A sealed transformer stands on two pairs of rails laid across its tank; this is one rail. Measure x along the rail from the tank's middle, y from the middle of the pair, z from the rail's underside.

- The tank's floor rests on the rail at z = 60 mm, flat out to x = ±223.
- Wheels 100 mm in diameter and 40 wide sit at x = ±410, in the 110 mm gap between the pair. Their 16 mm axles lie at z = 22, either through both rails or through 5 mm cross plates in the gap. The plates' outer faces are at x = ±476.
- M12 floor anchors stand upright at x = ±410, y = 75.

Filled, the unit weighs up to 2,300 kg. On uneven ground two wheels may carry it all: 11.3 kN each, shared by two rails. The site is outdoors and allows 1,150 mm across. We need 2,400 rails a year.

The rail is a cantilever from the tank's floor to the wheel, 410 - 223 = 187 mm long, with half a wheel's load on it. A channel 60 mm high with 34 mm flanges, in 4 mm sheet, has a section modulus of about 8,100 mm³. That gives 5,640 N x 187 / 8,100 = 130 MPa, against 235 for S235, which also welds readily to the floor and the cross plates.

It is laser-cut and bent. The flat back faces the wheel gap, so the cross plates butt squarely against it, and the open side faces outward, where the anchors can be reached. The 17 mm axle holes and 14 mm anchor holes come within about 5 mm of a bend, which would pull them out of round, so they are drilled after bending. At 975 mm long, the rail runs 11.5 mm past the outer cross plates and leaves room for their welds. Paint protects it outdoors.

The model, in build123d:

```python
"""Base rail. Here y runs outward from the rail's back, which stands 55 from the middle of the pair."""

from build123d import *

wheel_gauge = 820
rail_length, rail_height, rail_flange, rail_t = 975, 60, 34, 4
axle_hole = 17
axle_running_z = 22
anchor_hole, anchor_inset = 14, 20


def outline(corners, plane=Plane.XZ):
    """A closed outline through (u, v) corners; a third number rounds that corner."""
    with BuildSketch(plane) as sketch:
        with BuildLine():
            Polyline(*[c[:2] for c in corners], close=True)
        make_face()
        for u, v, radius in (c for c in corners if len(c) == 3):
            fillet(sketch.vertices().sort_by_distance((u, v, 0))[0], radius)
    return sketch.sketch


def bent_section(path, t, radius, plane=Plane.XZ):
    """The edge view of sheet t thick, bent along a middle line with this inner radius."""
    points = [Vector(p) for p in path]
    ways = [(b - a).normalized() for a, b in zip(points, points[1:])]
    sides = {1: [], -1: []}
    for point, before, after in zip(points, ways[:1] + ways, ways + ways[-1:]):
        mitre = Vector(0, 0, 1).cross(before + after) / (1 + before.dot(after))
        turn = before.cross(after).Z
        for side, corners in sides.items():
            corner = point + mitre * side * t / 2
            corners.append((corner.X, corner.Y, radius + t * (turn * side < 0)) if turn else (corner.X, corner.Y))
    return outline(sides[-1] + sides[1][::-1], plane)


back, top = rail_t / 2, rail_height - rail_t / 2
with BuildPart() as rail:
    extrude(bent_section([(rail_flange, back), (back, back), (back, top), (rail_flange, top)], rail_t, rail_t, Plane.YZ), rail_length / 2, both=True)
    with Locations(Plane.XZ), Locations((0, axle_running_z)), GridLocations(wheel_gauge, 0, 2, 1):
        Hole(axle_hole / 2)
    with Locations((0, anchor_inset)), GridLocations(wheel_gauge, 0, 2, 1):
        Hole(anchor_hole / 2)

result = rail.part
```
